A servo motor drives a lift's screw through a toothed belt. It needs a plate that carries it on four posts and lets the fitter tension the belt.

Origin on the motor's axis, y along the belt:
- Motor: flange 80 x 80 and 8 thick, pilot 70 across and 3 high, four holes for M6 x 16 screws on a circle of 90, at 45°.
- Posts: 14 across, at (±52, ±32), each with an M6 screw through its middle.
- The belt's pulley, 43 across its flanges, is fitted to the motor first and must pass through.
- Belt force at peak: 7.1 Nm on a radius of 19, so about 370 N along y. Allow 750 N with the belt's own tension.
- Adjustment: at least 2 mm either way.
- Room: 150 across and 15 thick; along y, 55 from the motor's axis toward the lift's screw and 48.5 away from it, where a counterweight stands.
- 150 a year; dry cabinet.

The motor's screws have to end in this plate, so it needs real thread. Steel plate 10 thick gives it: an M6 × 16 screw passes the 8 mm flange and puts 8 mm into the thread without coming out below.

The centre hole is 70.4, which takes the pilot and lets the 43 mm pulley through. About 7 mm of steel remains between that hole and each M6 thread.

Adjustment sits at the posts. Four slots, 12 long along the belt and 7.5 wide, give the plate 3 mm either way on its M6 screws, and the motor stays centred in the plate. Away from the lift's screw, which is the way that tensions the belt, the plate's edge meets the counterweight after 2.5 mm; that is still more than the 2 asked. Once tightened, four clamped screws share 750 N, under 200 N each. But a bare M6 head, 10 across, rests on only 1.25 mm of steel at each side of a slot, about 11 mm² in all. At a usual preload of 9 kN that is about 800 N/mm², too much for S235: the head would sink in and the clamp slacken. So each of these four screws gets a steel washer 12 across and 1.6 thick, which rests on about 35 mm² round the slot and brings it down to about 260 N/mm²; S235 bears about 490 under a screw. Through washer, plate and a post 37 high, an M6 × 60 screw still puts 11 mm into the lift's base.

The outline is 130 × 92 with corners of 6. Laser cutting makes outline, bore and slots together; only the four threads follow. S235 with zinc plating is enough in a dry cabinet.

CAD program (build123d, mm):

```python
"""Motor plate."""

from collections import namedtuple
from build123d import *

MOTOR_CIRCLE = 90
MOTOR_PLATE = 10
PITCH = {3: 0.5, 4: 0.7, 5: 0.8, 6: 1, 8: 1.25, 10: 1.5, 12: 1.75}
FLIP = Rot(180, 0, 0)
Holes = namedtuple("Holes", "places d depth through tap pitch thread sink reamed", defaults=(True, 0, 0, 0, 0, False))


def tapped(places, m, length, through=False, pitch=None):
    pitch = pitch or PITCH[m]
    core = round((m - pitch) * 20) / 20
    return Holes(places, core, length if through else length + 2.5 * pitch, through, m, pitch, length)


def circle(count, d, z=0, start=0, down=False):
    return [Rot(0, 0, start + k * 360 / count) * Pos(d / 2, 0, z) * (FLIP if down else Location()) for k in range(count)]


def corners(x, y, centre=(0, 0)):
    return [(centre[0] + a * x, centre[1] + b * y) for a in (-1, 1) for b in (-1, 1)]


def drill(*rows):
    for row in rows:
        depth = row.depth + 0.4 * row.through
        r = max(row.tap, row.d) / 2
        mouth = [(row.sink / 2 + 0.3, 0.3), (r, r - row.sink / 2)] if row.sink else [(r, 0.3)]
        foot = [(r, -row.thread), (row.d / 2, -row.thread), (row.d / 2, -depth)] if row.tap and row.thread < row.depth else [(r, -depth)]
        half = [(0, 0.3), *mouth, *foot, (0, -depth - 0.29 * row.d * row.reamed)]
        tool = Solid.revolve(Face(Wire.make_polygon([(r, 0, z) for r, z in half])), 360, Axis.Z)
        add([tool.moved(place) for place in row.places], mode=Mode.SUBTRACT)


def block(x, y, z0, z1, radius=0, mode=Mode.ADD, at=Location()):
    with BuildSketch(Plane(at * Pos(0, 0, z0))) as sketch:
        RectangleRounded(x, y, radius) if radius else Rectangle(x, y)
    extrude(sketch.sketch, z1 - z0, mode=mode)


def motor_plate_holes():
    return [tapped(circle(4, MOTOR_CIRCLE, MOTOR_PLATE, 45), 6, MOTOR_PLATE, True)]


with BuildPart() as plate:
    block(130, 92, 0, MOTOR_PLATE, 6)
    with BuildSketch():
        Circle(35.2)
        with Locations(*corners(52, 32)):
            SlotOverall(12, 7.5, rotation=90)  # to tension the belt; each post's screw has a washer 12 x 1.6 under its head
    extrude(amount=MOTOR_PLATE, mode=Mode.SUBTRACT)
    drill(*motor_plate_holes())

result = plate.part
```
